- Ends the opening swing of a grapple's inner jaw by landing on the frame.
- Datum: the jaw's pivot axis, in the jaw's shut position; first figure toward the blade, second up.
- Stands on the jaw's 114.3 mm cross tube, centre (−31, −138).
- It meets the edge of a 15 mm frame plate in the same plane. At 133° of opening that edge lies, seen from the jaw, 64 mm below the pivot and rises 3° away from the blade. It is straight for 120 mm outward from the pivot.
- Load: 41 kN steady on each stop, plus the blow of an uncushioned arrival.
- 240 a year.

Only about 19 mm separate the tube from the frame's edge, so the stop is a low block standing on the tube, and works in compression and shear with little bending. I laser cut it from 15 mm S355, the frame plate's thickness, so the two edges meet over their full width.

The landing face follows the 3° slope and is straight for 68 mm. That gives 41,000 / (68 × 15) = 40 MPa at rest and leaves a good margin for the blow, which still has to be tested. A 12 mm radius at each end keeps the corners from digging into the frame.

The foot is cut to the tube and spans 110° of it, with an 8 mm step at each toe for the weld. The middle of the landing face lies 39 mm to one side of the tube's centre, away from the blade, so about 30 kN of the steady load press squarely on the tube and 28 kN act along its surface. The welds hold the latter: 8 mm fillets on both faces, each 110 mm long with a 5.6 mm throat, carry it at 28,000 / (2 × 110 × 5.6) = 23 MPa.

The model, in build123d:

```python
"""Inner stop."""

import math
from build123d import *

PIVOT_Y, PIVOT_Z = 305, 384  # jaw pivots, each side of the middle
BASE_ARM, ROD_ARM, LINK_ARM = 75, 78, 77  # pivot to base pin, rod pin and link pin
BASE_LEVER, ROD_LEVER = 25, 14  # degrees above the level, leaning outward
LINK_LENGTH = 609  # lets the inner jaw lead, so that its tines pass 16 mm inside the outer blade
STROKE = 281  # opens the blades 1.8 m, and ends with every lever 12 degrees or more short of dead centre
PIN_BORE = 50
PLATE = 15  # frame plates, pivot plates, lugs and stops
WELD_GAP = 0.2  # on the diameter, where a round piece is welded into a cut hole
LEAD_IN = 1
M12_CLEAR = 13.5
SIDE_KNEE = (260, 132)
SIDE_EYE, SIDE_EYE_R = (7, 4), 56  # set outward and up from the pivot, for 20 mm of plate where the cylinder pushes the boss
TUBE = (-31, -138)
TUBE_D = 114.3
SADDLE_TOE = 8
STOP_FROM, STOP_TO, STOP_R = 28, 108, 12  # along the frame's edge from the pivot


def polar(origin, length, degrees):
    return (origin[0] + length * math.cos(math.radians(degrees)), origin[1] + length * math.sin(math.radians(degrees)))


def bearing(a, b):
    return math.degrees(math.atan2(b[1] - a[1], b[0] - a[0]))


def corner_angle(a, b, opposite):
    """The angle between sides a and b of a triangle."""
    return math.degrees(math.acos((a * a + b * b - opposite * opposite) / (2 * a * b)))


PIVOT = (0, 0)


def linkage(opened):
    """The base pin (y, z) and the angle of the inner jaw's link lever below the level, with the outer jaw opened by so many degrees."""
    base, inner = polar((-PIVOT_Y, PIVOT_Z), BASE_ARM, 180 - BASE_LEVER - opened), (PIVOT_Y, PIVOT_Z)
    return base, bearing(inner, base) % 360 + corner_angle(math.dist(inner, base), LINK_ARM, LINK_LENGTH) - 180


BASE_AT, LINK_LEVER = linkage(0)
ROD_AT = polar((PIVOT_Y, PIVOT_Z), ROD_ARM, ROD_LEVER)
EXTENDED = math.dist(BASE_AT, ROD_AT)


def swings():
    """How far the outer and the inner jaw have opened with the rod fully in."""
    low, high = 0, 145
    for _ in range(40):
        outer = (low + high) / 2
        base, lever = linkage(outer)
        rod = polar((PIVOT_Y, PIVOT_Z), ROD_ARM, ROD_LEVER + lever - LINK_LEVER)
        low, high = (outer, high) if math.dist(base, rod) > EXTENDED - STROKE else (low, outer)
    return outer, lever - LINK_LEVER


OUTER_SWING, INNER_SWING = swings()


def belt(*wheels):
    """A face bounded by straight lines round circles (x, y, r), anticlockwise. No r is a sharp corner, a negative r a hollow one."""
    wheels = [(*w, 0)[:3] for w in wheels]
    runs = []
    for a, b in zip(wheels, wheels[1:] + wheels[:1]):
        way = bearing(a, b) - math.degrees(math.asin((b[2] - a[2]) / math.dist(a[:2], b[:2])))
        runs.append((polar(a, a[2], way - 90), polar(b, b[2], way - 90), way))
    edges = []
    for wheel, before, run in zip(wheels, runs[-1:] + runs, runs):
        if wheel[2]:
            turn = (run[2] - before[2]) % 360 - 360 * (wheel[2] < 0)
            edges.append(Edge.make_three_point_arc(before[1], polar(wheel, wheel[2], before[2] + turn / 2 - 90), run[0]))
        edges.append(Edge.make_line(run[0], run[1]))
    return Face(Wire(edges))


def saddle(start, end):
    """Corners of a foot that stands on the cross tube between two angles."""
    toe = TUBE_D / 2 + SADDLE_TOE
    return [polar(TUBE, toe, start), TUBE, polar(TUBE, toe, end)]


def cut_plate(face, thickness, bores=(), bolts=(), on_tube=False):
    """A flat plate with its pin bores, keeper bolt holes and the seat for the cross tube."""
    with BuildPart() as plate:
        with BuildSketch():
            add(face)
            if on_tube:
                with Locations(TUBE):
                    Circle((TUBE_D + WELD_GAP) / 2, mode=Mode.SUBTRACT)
        extrude(amount=thickness)
        for place in bores:
            with Locations((*place, thickness), Pos(*place) * Rot(180, 0, 0)):
                CounterSinkHole(PIN_BORE / 2, PIN_BORE / 2 + LEAD_IN / 2, counter_sink_angle=90)
        for place in bolts:
            with Locations(place):
                Hole(M12_CLEAR / 2)
    return plate.part


swing = INNER_SWING

eye, knee = (-SIDE_EYE[0], SIDE_EYE[1]), (PIVOT_Y - SIDE_KNEE[0], SIDE_KNEE[1])
square = bearing(eye, knee) + math.degrees(math.acos(SIDE_EYE_R / math.dist(eye, knee)))
edge, way = Vector(knee).dot(Vector(polar(PIVOT, 1, square))), square + swing
wheels = [(*polar(polar(PIVOT, edge + STOP_R, way), reach, way - 90), STOP_R) for reach in (STOP_FROM, STOP_TO - STOP_R)]

result = cut_plate(belt(*saddle(170, 60), *wheels), PLATE, on_tube=True)
```
